Cover for a robot's outer arm. Measure from the elbow axis, forward positive, and up from the arm plate's top.

The plate's edge is an egg, R47.5 about −15 and R38 about 125, but 1.5 mm larger behind 81. A step 2.9 mm inside that egg, 2 mm high, locates the cover. Inside stand a 38 mm square motor at 80, up to 163 high, and another at 40, up to 151. A nut housing, R33 about 125, stands 94 high.

A 2 mm steel panel closes the top. It lies 10 mm inside the egg, ends at 56 and rests 204 high on four posts at (−41, ±19) and (8, ±28). Their 6.5 mm necks are 2.1 mm long. Two M3 screws at (51, ±27) join panel and cover. Two M3 standoffs at (145.8, ±12) end 166.5 high.

At 125 a 31 mm collar dips in from above and turns; the head of its clamp screw sweeps 34 mm. Dealers must lift the cover straight off. Indoors, 600 a year.

Injection-moulded ABS gives the ledge, ears and bosses in one shot. Vacuum forming would leave them to be bonded in.

Every opening faces up or down, so the tool needs a single straight draw, with 1.2° of draft on the sides. Walls are 2.5 mm. The rim fits round the plate's step with 0.4 mm of play ahead of 78.5, and with 1.9 mm behind it, where the cover follows the plate's larger edge.

The nose is flat at 169 mm. Its underside rests on the standoffs and clears the taller motor by 3.5 mm. The front wall clears the nut housing's top edge by 0.5 mm. Behind it the top rises to 206 mm, where a ledge lets the panel in flush.

Four ears reach in from the ledge with 7 mm holes for the post necks. They are 2 mm thick and the necks 2.1, so the panel tightens on steel and not on plastic. Two bosses take threaded inserts for the other panel screws.

The 40 mm shaft hole leaves 4.5 mm round the collar, and 3 mm at its screw's head.

CAD program (FreeCAD, mm):

```python
"""Cover. The finished part's rim is z = 0, 1.6 below the arm plate's top. The heights below are counted from the robot's floor, with the plate's top at 253."""

import math
import FreeCAD as App
import Part
from FreeCAD import Vector

LINK = 125
CLEAR = {3: 3.4, 4: 4.5, 5: 5.5, 6: 6.6}


def ring(diameter, count, start=0):
    """Places on a bolt circle."""
    return [(diameter / 2 * math.cos(a), diameter / 2 * math.sin(a)) for a in (math.radians(start + 360 * k / count) for k in range(count))]


def pairs(*places):
    """Each place, and its mirror image across the x axis."""
    return [(x, side * y) for x, y in places for side in (1, -1)]


PLATE_Z = 253
REBATE = 2
REAR_X, REAR_R, NOSE_R, SKIRT, SKIRT_X = -15, 47.5, 38, 1.5, 81
NUT_HOLES = ring(48, 6, 30)
RIM_Z, TOP_Z, NOSE_Z, COVER_DRAFT, WALL = PLATE_Z - REBATE + 0.4, 459, 422, 1.2, 2.5
NOSE_STEP, TOP_R, NOSE_EDGE, BROW_R, SHAFT_HOLE = 2.5, 4, 3.5, 12, 40
SLOPE = [(63, TOP_Z), (120, 403), (172, 334)]  # side view of the brow
CREASE = [(80, 292), (50, 347), (0, 400), (-40, 426), (-70, 440)]  # side view of the step in each flank
SCOOP_X, SCOOP_W, SCOOP_R = 89, 54, 20
USER_T, USER_INSET, USER_FRONT, LEDGE_T, LEDGE_W, EAR_R = 2, 10, 56, 2, 2.5, 5.5
POST_PLACES, INSERT_PLACES = pairs((-41, 19), (8, 28)), pairs((51, 27))
EAR_HOLE = 7
NOSE_SCREWS = [NUT_HOLES[0], NUT_HOLES[-1]]
LEAN = math.asin((REAR_R - NOSE_R) / (LINK - REAR_X))  # of the plan's straight sides


def line(a, b):
    return Part.LineSegment(a, b).toShape()


def arc(a, b, c):
    return Part.Arc(a, b, c).toShape()


def egg(grow, z):
    """The outer arm's plan, grown by so much all round."""
    rear, nose = REAR_R + grow, NOSE_R + grow
    (ax, ay), (bx, by) = [(x + r * math.sin(LEAN), r * math.cos(LEAN)) for x, r in ((REAR_X, rear), (LINK, nose))]
    a, a2 = Vector(ax, ay, z), Vector(ax, -ay, z)
    b, b2 = Vector(bx, by, z), Vector(bx, -by, z)
    return Part.Wire([
        line(b, a),
        arc(a, Vector(REAR_X - rear, 0, z), a2),
        line(a2, b2),
        arc(b2, Vector(LINK + nose, 0, z), b),
    ])


def tower(grow, low, high, draft=COVER_DRAFT, datum=RIM_Z):
    """The plan, raised with draft; it has its size at the datum's height."""
    lean_in = math.tan(math.radians(draft))
    return Part.makeLoft([egg(grow - (z - datum) * lean_in, z) for z in (low, high)], True, True)


def side_prism(edges):
    """A side view's outline, made into a solid as wide as the cover."""
    face = Part.Face(Part.Wire(edges))
    face.translate(Vector(0, -2 * REAR_R, 0))
    return face.extrude(Vector(0, 4 * REAR_R, 0))


def rounded_rectangle(x, length, width, r, z):
    """Its low side is at x, and it is centred on the x axis."""
    left, right, side = x + r, x + length - r, width / 2 - r
    corners = []
    for cx, cy, start in ((right, side, 0), (left, side, 90), (left, -side, 180), (right, -side, 270)):
        angles = [math.radians(start + turn) for turn in (0, 45, 90)]
        corners.append([Vector(cx + r * math.cos(a), cy + r * math.sin(a), z) for a in angles])
    edges = []
    for k, corner in enumerate(corners):
        edges.append(arc(*corner))
        edges.append(line(corner[2], corners[(k + 1) % 4][0]))
    return Part.Wire(edges)


def upper_outline(shape, low):
    """The edges round the upper faces, without those that run straight across."""
    return [e for e in shape.Edges if e.BoundBox.ZMin > low + 1 and e.BoundBox.XLength > 0.1]


def cover_body(wall):
    """The cover's outside, or with wall the room in it; the rim is z = 0."""
    low, top = RIM_Z - bool(wall), TOP_Z - (USER_T + LEDGE_T) * bool(wall)
    brow = [(SLOPE[0][0] + 0.55 * wall, top), (SLOPE[1][0] - 0.75 * wall, SLOPE[1][1] - 0.7 * wall), (SLOPE[2][0] - 0.85 * wall, SLOPE[2][1] - 0.55 * wall)]
    crease = [(x - wall * across, z - wall * down) for (x, z), (across, down) in zip(CREASE, ((1, 0.5), (0.65, 0.5), (0.5, 0.65), (0.4, 0.7), (0, 0.8)))]
    brow = [Vector(x, 0, z) for x, z in brow]
    crease = [Vector(x, 0, z) for x, z in crease]

    # the brow's arc runs into the flat top with a radius
    slope = arc(*brow).Curve
    centre, big, r = slope.Center, slope.Radius, BROW_R - wall
    z = top - r
    round_centre = Vector(centre.x + math.sqrt((big - r) ** 2 - (z - centre.z) ** 2), 0, z)
    out = (round_centre - centre).normalize()
    middle = (out + Vector(0, 0, 1)).normalize()
    round_top = round_centre + Vector(0, 0, r)
    round_end = centre + out * big
    # a point of the brow's arc between the radius and the front
    front = (brow[2] - centre).normalize()
    slope_middle = centre + (out + front).normalize() * big
    outline = Part.makePolygon([brow[2], Vector(brow[2].x, 0, low - 1), Vector(crease[-1].x, 0, low - 1), Vector(crease[-1].x, 0, top), round_top])
    main = tower(-wall, low, TOP_Z + 1).common(side_prism(outline.Edges + [
        arc(round_top, round_centre + middle * r, round_end),
        arc(round_end, slope_middle, brow[2]),
    ]))
    main = main.makeFillet(TOP_R - 0.9 * wall, upper_outline(main, low))

    nose = tower(-wall - NOSE_STEP, low + 1, NOSE_Z - wall)
    nose = nose.makeFillet(NOSE_EDGE - wall, [e for e in nose.Edges if e.BoundBox.ZMin > NOSE_Z - wall - 0.1])

    spline = Part.BSplineCurve()
    spline.interpolate(crease)
    outline = Part.makePolygon([crease[-1], Vector(crease[-1].x, 0, low - 1), Vector(SKIRT_X - wall, 0, low - 1), crease[0]])
    skirt = tower(SKIRT - wall, low, TOP_Z).common(side_prism(outline.Edges + [spline.toShape()]))
    skirt = skirt.makeFillet(1.3, upper_outline(skirt, low))

    # the nose's flat runs back into the brow
    height = TOP_Z - NOSE_Z
    scoop = Part.makeLoft([
        rounded_rectangle(SCOOP_X - wall - grow, LINK + 2 * grow, SCOOP_W + 2 * wall + 2 * grow, SCOOP_R + wall + grow, z)
        for grow, z in ((0, NOSE_Z - wall), (height * math.tan(math.radians(5)), NOSE_Z - wall + height))
    ], True, True)
    body = main.cut(scoop)
    body = body.fuse(nose).removeSplitter()
    body = body.fuse(skirt).removeSplitter()
    return body.translated(Vector(0, 0, -RIM_Z))


def user_plan(grow, z):
    """The user panel's plan: the arm's, inset and cut off at the front, with round corners."""
    rear, front, r = REAR_R + grow - USER_INSET, USER_FRONT + grow, 4 + grow
    sin, cos = math.sin(LEAN), math.cos(LEAN)
    ax, ay = REAR_X + rear * sin, rear * cos
    cx = front - r
    cy = (rear - r - (cx - REAR_X) * sin) / cos
    half = (math.pi / 2 - LEAN) / 2

    def corner(side):
        return [Vector(cx + r * math.cos(a), side * (cy + r * math.sin(a)), z) for a in (0, half, 2 * half)]

    left, right = corner(1), corner(-1)
    a, a2 = Vector(ax, ay, z), Vector(ax, -ay, z)
    return Part.Face(Part.Wire([
        arc(*left),
        line(left[2], a),
        arc(a, Vector(REAR_X - rear, 0, z), a2),
        line(a2, right[2]),
        arc(right[2], right[1], right[0]),
        line(right[0], left[0]),
    ]))


def ear(x, y, z):
    """Each ear reaches out to the ledge."""
    out = math.copysign(EAR_R, y)
    a, b = Vector(x - EAR_R, y, z), Vector(x + EAR_R, y, z)
    sides = Part.makePolygon([b, b + Vector(0, 2 * out, 0), a + Vector(0, 2 * out, 0), a])
    face = Part.Face(Part.Wire([arc(a, Vector(x, y - out, z), b)] + sides.Edges))
    return face.extrude(Vector(0, 0, LEDGE_T))


def cover_openings():
    """The panel's recess and window, the shaft's hole and the screw holes."""
    ledge, nose = TOP_Z - USER_T - RIM_Z, NOSE_Z - RIM_Z
    recess = user_plan(0.3, ledge).extrude(Vector(0, 0, USER_T + 1))
    window = user_plan(-LEDGE_W, ledge - LEDGE_T).extrude(Vector(0, 0, LEDGE_T))
    for x, y in POST_PLACES + INSERT_PLACES:
        window = window.cut(ear(x, y, ledge - LEDGE_T))
    openings = [recess, window]
    for x, y in POST_PLACES:
        openings.append(Part.makeCylinder(EAR_HOLE / 2, LEDGE_T, Vector(x, y, ledge - LEDGE_T)))
    for x, y in INSERT_PLACES:
        openings.append(Part.makeCylinder(2, 6.5, Vector(x, y, ledge - 6.5)))
    openings.append(Part.makeCylinder(SHAFT_HOLE / 2, WALL, Vector(LINK, 0, nose - WALL)))
    for x, y in NOSE_SCREWS:
        openings.append(Part.makeCylinder(CLEAR[3] / 2, WALL, Vector(LINK + x, y, nose - WALL)))
    return openings


def cover_room():
    room = cover_body(WALL)
    for x, y in INSERT_PLACES:  # bosses for the inserts
        room = room.cut(Part.makeCone(3.8, 4, 6, Vector(x, y, TOP_Z - USER_T - LEDGE_T - RIM_Z - 6)))
    return room


cover = cover_body(0).cut(cover_room())
for opening in cover_openings():
    cover = cover.cut(opening)

result = cover
Part.show(result)
```
